Under a floor-mounted robot's base there is a Ø180 mm opening for fitting motor and cables. It needs a cover that keeps coolant on the machine bed from getting in, to IP67.

Taking the base's vertical axis as datum, eight M4 threads lie on a Ø195 mm circle, the first at 22.5°. They are in a face 5 mm above the bed. A gasket with spacer rings takes 1 mm of that height. The holes of two threads, at 157.5° and 202.5°, break through into the base, so the screws come coated with a locking compound that also seals their threads. The base is 200 mm square and stands on its four corners, which begin where |x| + |y| reaches 150 mm. The base's weight and loads go through those corners, so this piece carries none. 5,000 are needed a year, and each is opened only for service.

Between the spacers and the bed there are 4 mm. A 3 mm plate leaves 1 mm of air, so the robot still stands on its corners and not on its cover. Screw heads may not stand proud, so the eight holes are countersunk; an M4 countersink is 2.3 mm deep and fits.

An octagon, 194 mm across its flats, suits the place. Its corners reach about 7 mm beyond the screws' centres, while its slanted sides stay 9 mm from the base's feet. Along the flats the gasket still gets 7 mm outside the opening.

It is laser cut from 5052 sheet, which resists coolant bare, and countersunk in a jig. Its corners are rounded to 6 mm.

The part in CadQuery (millimetres):

```python
"""Bottom plate. z = 0 is its underside, 1 mm above the bed."""

import math
import cadquery as cq

CLEAR = {2.5: 2.9, 3: 3.4, 4: 4.5, 5: 5.5, 6: 6.6, 10: 11}
BOTTOM_BOLTS, BOTTOM_FLATS, PLATE_T = (195, 8, 4), 97, 3


def csk_sizes(thread):
    """A hole with the countersink for ISO 10642: its diameter, and that of its mouth."""
    wide = round(2.24 * thread + 0.1, 1)
    return CLEAR[thread], wide


d, count, thread = BOTTOM_BOLTS
clear, wide = csk_sizes(thread)

corner = BOTTOM_FLATS / math.cos(math.pi / 8)
turns = [math.tau * (k + 0.5) / 8 for k in range(8)]

plate = (
    cq.Workplane("XY")
    .polyline([(corner * math.cos(t), corner * math.sin(t)) for t in turns])
    .close()
    .extrude(PLATE_T)
    .edges("|Z")
    .fillet(6)
    .faces("<Z")
    .workplane(origin=(0, 0, 0))
    .polarArray(d / 2, 180 / count, 360, count)
    .cskHole(clear, wide, 90)
)

result = plate
```
